The stud stands in the centre of a pressure cooker's lid, and a turning nut pushes lid and clamping bar apart on it. Heights are from the lid's underside.

- It passes, in order, a lid (3.04 thick), a disc (6.35) and a sheet guide (1.52), all with 12.2 mm square holes, corners of radius 2. Then come a washer (2.5) and an M12 left-hand nut (10.8).
- The turning nut has the same M12 × 1.75 left-hand thread, tapped 30.5 deep. Its lower end moves between heights 24.2 and 36.5, and is at the upper one under full load.
- Load: 6.6 kN of compression between the two nuts; 6 N·m of torque.
- No steam may pass the hole, at 100 kPa and 125 °C.
- Food contact from below; 30,000 a year.

Stainless 304 suits the food side, and cold heading suits a plain head, neck and shank at this number. The groove for the O-ring is turned into the head afterwards. The left-hand thread is rolled.

The length is 52 mm. At the top of its travel the turning nut still holds 15.5 mm of stud. At the bottom the tip stands 27.8 mm deep, 2.7 short of the end of the tap. Stress in the thread is 6,600/84.3 = 78 MPa.

A 12 mm square neck stops the stud turning. It is 10.5 mm long and ends 0.4 mm below the guide's top face, so that the washer clamps the sheets and not the neck.

The head, 27 mm across and 5 thick, seals underneath the lid. A groove 1.5 mm deep takes an 18 × 2 O-ring and squeezes it by a quarter. It starts at radius 9, outside the corners of the square hole, which reach 7.8.

CAD program (CadQuery, mm):

```python
"""Stud. Its head seals under the lid, and its square neck keeps it from turning."""

import cadquery as cq

STUD_D, PITCH, STUD_L, STUD_POINT = 12, 1.75, 52, 1.3  # M12, left hand: turned clockwise, the turning nut rises and tightens
STUD_HEAD_D, STUD_HEAD_H, STUD_NECK, STUD_CORNER = 27, 5, 10.5, 2
STUD_RING, STUD_CORD = 18, 2  # O-ring 18 x 2, squeezed by a quarter


def stud_section():
    r, head, inner, depth = STUD_D / 2, STUD_HEAD_D / 2, STUD_RING / 2, 0.75 * STUD_CORD
    outer, blank = inner + 1.35 * STUD_CORD, r - 0.65 * PITCH / 2
    return [(0, -STUD_HEAD_H), (head, -STUD_HEAD_H), (head, 0), (outer, 0), (outer, -depth), (inner, -depth), (inner, 0),
            (blank, 0), (blank, STUD_NECK + PITCH), (r, STUD_NECK + PITCH), (r, STUD_L - STUD_POINT), (r - STUD_POINT, STUD_L), (0, STUD_L)]


neck = cq.Workplane("XY").rect(STUD_D, STUD_D).extrude(STUD_NECK).edges("|Z").fillet(STUD_CORNER)

stud = (
    cq.Workplane("XZ")
    .polyline(stud_section())
    .close()
    .revolve(360, (0, 0, 0), (0, 1, 0))
    .faces("<Z")
    .edges()
    .fillet(3)
    .union(neck)
)

result = stud
```
